This floor of an indoor robot, 200 a year, carries everything and stays inside a 540 x 360 mm footprint; x runs rearward, y sideways from its middle. It takes castors at (±210, ±135), four M6 each on a 45 square, 262 N on one; pivot blocks below, M6 at (-102, ±68.5/±113.5) and 6 mm dowels at (-104/-66, ±91); welded bulkheads' 20 mm tabs at x -87 and 201; M4 screws at (-227, ±46), (-196, ±38), (-164, ±54), (-160, ±136), (-30/65/160, ±163) and a 50 square round (-131, 0) for a fan drawing air; 25 mm straps at x -20 and 150 round a 124 mm battery; 28 mm grommets at (-125, ±50). Wheels 140 across and 42 wide rise through it at (22, ±130), moving 10 mm each way, on 30 mm arms at y ±91 ending at x 100, cables bending in to y 51 near x 15.

The front castors set the thickness, because they hang 123 mm ahead of the front bulkhead. One castor at 262 N, its wheel swung 22 mm forward, bends half the width, 170 x 5 mm, to about 55 MPa. A 3 mm plate would sag 4.6 times as much, so I use 5 mm S355.

It is one flat laser-cut blank, 520 x 340 mm, 10 mm inside the footprint all round. Each wheel opening is 161 x 81 mm and leaves 3 mm beside tyre and arm. A bay 24 mm wide runs inward from it to y 48 for the rising cable.

The castor holes are 8.7 mm for pressed-in M6 nuts, so the castors come off from below. The M4 holes at the front are tapped straight into the 5 mm; those at y ±163 are clearance holes. Dowel holes are 6.1 mm and set each pivot block square. The bulkhead slots let each tab bear on the outer flank, which fixes the walls for welding. Eighteen 8 mm holes pass the fan's air.

CAD program (build123d, mm):

```python
"""Bottom plate."""

import math
from build123d import *

END, SIDE = 270, 180  # half of the footprint
CORNER, BOW = 30, 1300  # radii in plan: corners, bowed ends
AXLE_X = 22
ARM_Y = 91
ARM_L = 100
PIVOT_X = AXLE_X - ARM_L
CLEVIS_SCREWS = [(-24, -22.5), (-24, 22.5)]
CLEVIS_DOWELS = [(-26, 0), (12, 0)]
DOWEL_HOLE = 6.1
CASTOR_X = 210
CASTOR_Y = 135
CASTOR_HOLES = 45
BOTTOM_T = 5
SHEET_T = 2
PLATE_INSET = 10
WELL_X, WELL_Y = (-55, 106), (73, 154)  # wheel cut-outs
BAY_X = AXLE_X - 4
BAY_W = 24
BAY_Y = 48
BAY_R = 8
TAB = 20
TAB_PLAY = 0.2
FRONT_X = -86
REAR_X = 200
SIDE_L, SIDE_X = REAR_X - FRONT_X, (REAR_X + FRONT_X) / 2
BATTERY = (250, 124, 195)
STRAP_W = 25
STRAP_X = (-20, 150)
FAN_X = -131
FAN_HOLES = 50
GROMMET_AT = (-125, 50)
GROMMET_HOLE = 28
LIDAR_X = -227
LIDAR_FEET = 46
LIP_POSTS = [(x, s * y) for x, y in ((-196, 38), (-160, 136)) for s in (-1, 1)]
SKIRT_FRONT_SCREWS = [(-164, s * 54) for s in (-1, 1)]
NUT_BAR_AT = (65, 163)
NUT_BAR_TAPS = [(x, 0) for x in (-95, 0, 95)]
SKIRT_SIDE_SCREWS = [(NUT_BAR_AT[0] + x, s * NUT_BAR_AT[1]) for x, _ in NUT_BAR_TAPS for s in (-1, 1)]
CLEAR = {3: 3.4, 4: 4.5, 5: 5.5, 6: 6.6, 8: 9}  # ISO 273, medium
CLINCH = {3: (4.2, 6.3, 1.5), 4: (5.4, 7.9, 2), 6: (8.7, 11, 4)}  # shank, body, height
UP = (0, 0, 1)
SIDES = (-1, 1)


def grid(length, width, x=0, y=0):
    return [(x + a * length / 2, y + b * width / 2) for a in SIDES for b in SIDES]


def polygon(points, radius=0):
    face = Face(Wire.make_polygon(points))
    face = face.fillet_2d(radius, face.vertices()) if radius else face
    return face if face.normal_at().Z > 0 else -face


def cut_holes(plane, points, d, depth=None):
    """Holes in the part being built: through all, or depth to each side of the plane."""
    with Locations(*[plane * Pos(*p) for p in points]):
        Cylinder(d / 2, 2 * (depth or 1000), mode=Mode.SUBTRACT)


def outline(z, inset=0, front=END, flat_front=False):
    """The body's plan at height z: straight sides, bowed ends, round corners."""
    half, r = SIDE - inset, CORNER - inset

    def end(reach, way, flat):
        run = math.sqrt((BOW - r) ** 2 - (half - r) ** 2)
        centre = Vector(way * (reach - inset - (r if flat else BOW - run)), half - r, z)
        out = Vector(way, 0) if flat else Vector(way * run, half - r).normalized()
        right = [centre + v.normalized() * r for v in (out, out + Vector(0, 1), Vector(0, 1))]
        left = [Vector(p.X, -p.Y, z) for p in right]
        across = Edge.make_line(left[0], right[0]) if flat else Edge.make_three_point_arc(left[0], (way * (reach - inset), 0, z), right[0])
        return [Edge.make_three_point_arc(*left[::-1]), across, Edge.make_three_point_arc(*right)], left[2], right[2]

    nose, nose_left, nose_right = end(front, -1, flat_front)
    tail, tail_left, tail_right = end(END, 1, False)
    return Wire([*nose, Edge.make_line(nose_right, tail_right), *tail[::-1], Edge.make_line(tail_left, nose_left)])


CASTORS = grid(2 * CASTOR_X, 2 * CASTOR_Y)
CASTOR_SCREWS = [p for x, y in CASTORS for p in grid(CASTOR_HOLES, CASTOR_HOLES, x, y)]
CLEVIS_BOLTS, PLATE_DOWELS = ([(PIVOT_X + x, s * ARM_Y + y) for s in SIDES for x, y in points] for points in (CLEVIS_SCREWS, CLEVIS_DOWELS))
FAN_SCREWS = grid(FAN_HOLES, FAN_HOLES, FAN_X)
LIDAR_FOOT_SCREWS = [(LIDAR_X, s * LIDAR_FEET) for s in SIDES]
PLATE_TAPS = {4: SKIRT_FRONT_SCREWS + LIP_POSTS + FAN_SCREWS + LIDAR_FOOT_SCREWS}


def wheel_well(s):
    """The cut-out on side s, with the bay for the motor's cable."""
    (front, rear), (inner, outer), (a, b) = WELL_X, WELL_Y, (BAY_X + k * BAY_W / 2 for k in SIDES)
    corners = [(front, inner), (a, inner), (a, BAY_Y), (b, BAY_Y), (b, inner), (rear, inner), (rear, outer), (front, outer)]
    return polygon([(x, s * y) for x, y in corners], BAY_R)


with BuildPart() as plate:
    with BuildSketch():
        add(Face(outline(0, PLATE_INSET)))
        add([wheel_well(s) for s in SIDES], mode=Mode.SUBTRACT)
        # Each bulkhead's tab bears on the outer flank of its slot
        with Locations([(SIDE_X + s * (SIDE_L + 2 * SHEET_T + TAB_PLAY - BOTTOM_T) / 2, 0) for s in SIDES]):
            Rectangle(BOTTOM_T, TAB + TAB_PLAY, mode=Mode.SUBTRACT)
        with Locations([(x, s * (BATTERY[1] + BOTTOM_T) / 2) for x in STRAP_X for s in SIDES]):
            SlotOverall(STRAP_W + 6, BOTTOM_T, mode=Mode.SUBTRACT)
        with Locations((FAN_X, 0)):
            for radius, count in ((12, 6), (23, 12)):
                with PolarLocations(radius, count):
                    Circle(4, mode=Mode.SUBTRACT)
    extrude(amount=BOTTOM_T, dir=UP)
    cut_holes(Plane.XY, CASTOR_SCREWS, CLINCH[6][0])
    cut_holes(Plane.XY, CLEVIS_BOLTS, CLEAR[6])
    cut_holes(Plane.XY, PLATE_DOWELS, DOWEL_HOLE)
    cut_holes(Plane.XY, SKIRT_SIDE_SCREWS, CLEAR[5])
    cut_holes(Plane.XY, [(GROMMET_AT[0], s * GROMMET_AT[1]) for s in SIDES], GROMMET_HOLE)
    for d, points in PLATE_TAPS.items():
        cut_holes(Plane.XY, points, d)

result = plate.part
```
